Robot tools bolt to this part, which passes their whole load to a force sensor. Depths run inward from the tool face; angles are right-handed about that direction.

Tool side, to ISO 9409-1-50-4-M6: 63 mm spigot, 31.5 mm H7 recess, four M6 threads at 45° and a 6 mm H7 hole at 0°, all on a 50 mm circle. Tools are changed often.

Sensor side: a flat hub, 26 mm in diameter and 5 mm thick, lies at depth 19.6. It has a 10 mm centre hole, six holes for M3 × 12 screws on an 18 mm circle from 30°, and two 3 mm dowels on a 20 mm circle at 0° and 120°. The spokes outside the hub must stay untouched. So must the sensor's 63.6 mm bore, from depth 6.5 inward, though splashes may not pass.

Loads: 5 kg, and up to 28 N m about the axis. We make 5,000 a year.

Any metal contact outside the hub would steal load from the sensor, so the plate touches it only on a 26 mm boss. The 63 mm disc ends at depth 14.6, 5 mm short of the spokes, and runs with 0.3 mm of room in the bore. An O-ring groove 0.9 mm deep closes that gap softly.

I turn it from 7075 bar from both sides, then drill, tap and ream it. Bare aluminium threads would wear with frequent tool changes, so the four holes take M8 × 1 steel inserts with M6 inside. The holes are 12 mm deep and leave 2.6 mm of floor. I drill them flat-bottomed, as the 118° point of a common 7 mm drill would go 2.1 mm deeper and leave only 0.5 mm.

A 9.96 mm pilot, 3 mm long, centres the plate in the hub. Two dowels, 17.3 mm apart, take the twist: 28 / 0.0173 = 1,620 N each, or 108 MPa on 5 mm of hole. Their holes are reamed together with the sensor's, so both pins share the load. The M3 holes stop 4.6 mm behind the recess.

The part in build123d (millimetres):

```python
"""Tool plate. z points inward; the tool face lies at z = -99.6, so a depth is z + 99.6."""

import math
from build123d import *

TOOL_LENGTH = 99.6
LEAD = -0.4  # lead-in chamfer, as a corner of a profile
FIT = 0.02  # off the radius of a spigot
PITCH = {2: 0.4, 3: 0.5, 4: 0.7, 5: 0.8, 6: 1, 8: 1.25}
TOOL_SPIGOT_R = 31.5
TOOL_SPIGOT_H = 6.5
TOOL_RECESS_R = 15.75
TOOL_RECESS_H = 6
TOOL_HOLE_R = 25
TOOL_THREAD = 8
TOOL_SINK = 9.5
TOOL_DOWEL = 6
TOOL_DOWEL_SINK = 6.8
INSERT_D = 8
WEB_Z = -80
WEB_T = 5
SENSOR_HUB = 13
SENSOR_PILOT = 5
SENSOR_SCREW_R = 9
SENSOR_SCREWS = 6
SENSOR_SCREW = 12
O_RING_Z = -89
SENSOR_DOWEL, SENSOR_DOWEL_L, SENSOR_DOWEL_R, SENSOR_DOWELS = 3, 10, 10, (0, 120)


def polar(r, angle, z=0):
    return r * math.cos(math.radians(angle)), r * math.sin(math.radians(angle)), z


def spaced(count, start=0):
    return [start + 360 * k / count for k in range(count)]


def section(points):
    """Half section through (r, z) points. A third number rounds that corner, or chamfers it if it is negative."""
    with BuildSketch(Plane.XZ) as half:
        Polygon(*[p[:2] for p in points], align=None)
        for r, z, size in (p for p in points if len(p) == 3):
            corner = half.vertices().sort_by_distance((r, z, 0))[0]
            fillet(corner, size) if size > 0 else chamfer(corner, -size)
    return half.sketch


def holes(d, r, angles, z0, z1):
    """Cuts holes along z on a circle of radius r."""
    with Locations(*[polar(r, a, (z0 + z1) / 2) for a in angles]):
        Cylinder(d / 2, abs(z1 - z0), mode=Mode.SUBTRACT)


def drill_depth(m, engaged):
    return engaged + 4 * PITCH[m]


FLIP = Rot(180, 0, 0)


def tool_plate_profile():
    face, back, r = -TOOL_LENGTH, WEB_Z - 5, TOOL_SPIGOT_R
    groove = [(r, O_RING_Z - 1), (r - 0.9, O_RING_Z - 1), (r - 0.9, O_RING_Z + 1), (r, O_RING_Z + 1)]
    outside = [(r, face, -1), *groove, (r, back, LEAD), (SENSOR_HUB, back), (SENSOR_HUB, WEB_Z), (SENSOR_PILOT - FIT, WEB_Z), (SENSOR_PILOT - FIT, WEB_Z + 3, LEAD)]
    return outside, [(TOOL_RECESS_R, face, -0.8), (TOOL_RECESS_R, face + TOOL_RECESS_H), (0, face + TOOL_RECESS_H), (0, WEB_Z + 3)]


outside, inside = tool_plate_profile()
with BuildPart() as plate:
    revolve(section(outside + inside[::-1]), Axis.Z)
    with Locations(*[Pos(polar(TOOL_HOLE_R, a, -TOOL_LENGTH)) * FLIP for a in spaced(4, 45)]):
        CounterSinkHole(INSERT_D / 2, TOOL_SINK / 2, TOOL_THREAD + 4, 90)
    with Locations(Pos(TOOL_HOLE_R, 0, -TOOL_LENGTH) * FLIP):
        CounterSinkHole(TOOL_DOWEL / 2, TOOL_DOWEL_SINK / 2, TOOL_SPIGOT_H, 90)
    holes(3, SENSOR_SCREW_R, spaced(SENSOR_SCREWS, 30), WEB_Z, WEB_Z - drill_depth(3, SENSOR_SCREW - WEB_T))
    holes(SENSOR_DOWEL, SENSOR_DOWEL_R, SENSOR_DOWELS, WEB_Z, WEB_Z - SENSOR_DOWEL_L / 2 - 0.5)

result = plate.part
```
